Thin wing skins, 0.75 mm thick, would drum and buckle between the spar and the trailing edge of a drone's wing. A web is needed to tie upper and lower skin together along a straight line behind the spar, swept back 22.5 degrees and 639 mm long between two ribs.

The skins' insides lie 17.9 mm above and 12.0 mm below the chord plane at the inner end, and 13.3 and 8.0 mm at the outer end. Three ribs, 3 mm thick and parallel to the flight direction, cross it 130, 264 and 480 mm from the inner end; they can be slotted to suit. Air load reaches 36 N per metre of length. Each aircraft takes two, so 400 a year.

The web keeps two skins at their distance and carries very little: 36 N/m on a 3 mm edge is 0.012 MPa. Rigid foam sheet, 3 mm thick, is enough and adds almost no mass. It is laser-cut to the skins' curves, less 0.1 mm for glue.

One long piece stays straighter than four short ones between the ribs, so web and ribs are halved into each other. The web is slotted from below up to 2 mm above the chord plane, and the ribs take the matching slots from above; the web then drops into ribs that already stand. At least 12 mm of foam remains over each slot.

The slots are 4.7 mm wide for a 3 mm rib, because the rib crosses at 22.5 degrees: 3 / cos + 3 × tan, plus 0.2 mm of play.

The part in CadQuery (millimetres):

```python
"""Middle web."""

import math
import cadquery as cq

SIDES = (1, -1)  # upper and lower
PLY = 3
GLUE = 0.1
PLAY = 0.2
LEAD_X, LEAD_SWEEP, TRAIL_X, TRAIL_SWEEP = 385, 30, -70, 19  # where the edges meet the centreline, and their sweep
ROOT_Y = 235
ROOT_GAP = 0.4
WING_Y = ROOT_Y + ROOT_GAP
SECTION = {1: (0.17, 0.21, 0.12, 0.05), -1: (0.11, 0.09, 0.10, 0.11)}  # shape factors of the reflexed 11 % section, above and below
TRAIL_HALF = 0.2
SPAR_X = 45.5
SPAR_SWEEP = 22.5
RIBS = {  # y of the inner face; windows as x, length, height
    "Root rib": (WING_Y, []),
    "Inner boom rib": (354, [(35, 46, 22), (140, 32, 16)]),
    "Outer boom rib": (403, [(22, 14, 9)]),
    "Joiner rib": (455, [(-98, 44, 14)]),  # solid between spar and main sleeve, where it carries the outer wing
    "Elevon rib": (577, [(2, 42, 14), (-59, 48, 20), (-140, 44, 14)]),
    "Mid rib": (700, [(-62, 38, 13), (-116, 36, 17), (-184, 28, 12)]),
    "Outer rib": (900, [(-170, 28, 11), (-208, 16, 12), (-278, 48, 9)]),
    "Tip rib": (1048, [(-251, 20, 9), (-334, 40, 7)]),
}
WEB_OFF_SPAR, WEB_SLOT_Z = 14, 2  # webs and ribs are halved into each other at this height
WEBS = {  # they join the skins and divide them into narrow panels: x at the joiner rib, the rib where each ends, and x there
    "Front web": (35, "Tip rib", -268),
    "Middle web": (None, "Tip rib", None),  # behind the spar
    "Rear web": (-135, "Mid rib", -205),
}


def tan(degrees):
    return math.tan(math.radians(degrees))


def cos(degrees):
    return math.cos(math.radians(degrees))


def sin(degrees):
    return math.sin(math.radians(degrees))


def lead(y):
    return LEAD_X - y * tan(LEAD_SWEEP)


def trail(y):
    return TRAIL_X - y * tan(TRAIL_SWEEP)


def ordinate(share, y, side):
    """Height of the wing section over the chord plane, or depth under it, at a share of its chord."""
    s = min(max(share, 0), 1)
    shape = sum(math.comb(3, i) * k * s ** i * (1 - s) ** (3 - i) for i, k in enumerate(SECTION[side]))
    return (lead(y) - trail(y)) * math.sqrt(s) * (1 - s) * shape + TRAIL_HALF * s


def wing_height(x, y, side):
    return ordinate((lead(abs(y)) - x) / (lead(abs(y)) - trail(abs(y))), abs(y), side)


def spar_x(y):
    return SPAR_X - (y - WING_Y) * tan(SPAR_SWEEP)


def web_line(name):
    """Where a web begins, its sweep, and the y at which it ends."""
    start, rib, end = WEBS[name]
    near, far = RIBS["Joiner rib"][0] + PLY, RIBS[rib][0]
    start, end = (spar_x(y) - WEB_OFF_SPAR if x is None else x for x, y in ((start, near), (end, far)))
    return (start, near), math.degrees(math.atan2(start - end, far - near)), far


def web_place(name):
    """x along the web, y up, the origin in the middle of the ply."""
    (x, y), sweep, _ = web_line(name)
    return cq.Plane(origin=(x, y, 0), xDir=(-sin(sweep), cos(sweep), 0), normal=(cos(sweep), sin(sweep), 0))


def crossings(name):
    """Distance of each rib along the web, and the width of the slot."""
    (_, near), sweep, far = web_line(name)
    return [((y + PLY / 2 - near) / cos(sweep), PLY / cos(sweep) + PLY * tan(sweep) + PLAY)
            for y, _ in RIBS.values() if near < y < far]


def frame_outline(place, start, end, height):
    """The outline of an upright plate that stands at a place between two skins, from start to end along it."""
    stations = [start + (end - start) * (1 - cos(180 * k / 24)) / 2 for k in range(25)]

    def corners(u):
        return [place.toWorldCoords((u + du, 0, w)) for du in (-GLUE, GLUE) for w in (-PLY / 2, PLY / 2)]

    top, bottom = ([(u, side * (min(height(p.x, p.y, side) for p in corners(u)) - GLUE)) for u in stations] for side in SIDES)
    return (
        cq.Workplane("XY")
        .spline(top)
        .lineTo(*bottom[-1])
        .spline(bottom[-2::-1], includeCurrent=True)
        .close()
    )


name = "Middle web"

(_, near), sweep, far = web_line(name)
end = PLY / 2 * tan(sweep) + GLUE
web = frame_outline(web_place(name), end, (far - near) / cos(sweep) - end, wing_height).extrude(PLY)
for along, wide in crossings(name):
    slot = cq.Workplane("XY").center(along, WEB_SLOT_Z - 30 / 2).rect(wide, 30).extrude(PLY)
    web = web.cut(slot)

result = web
```
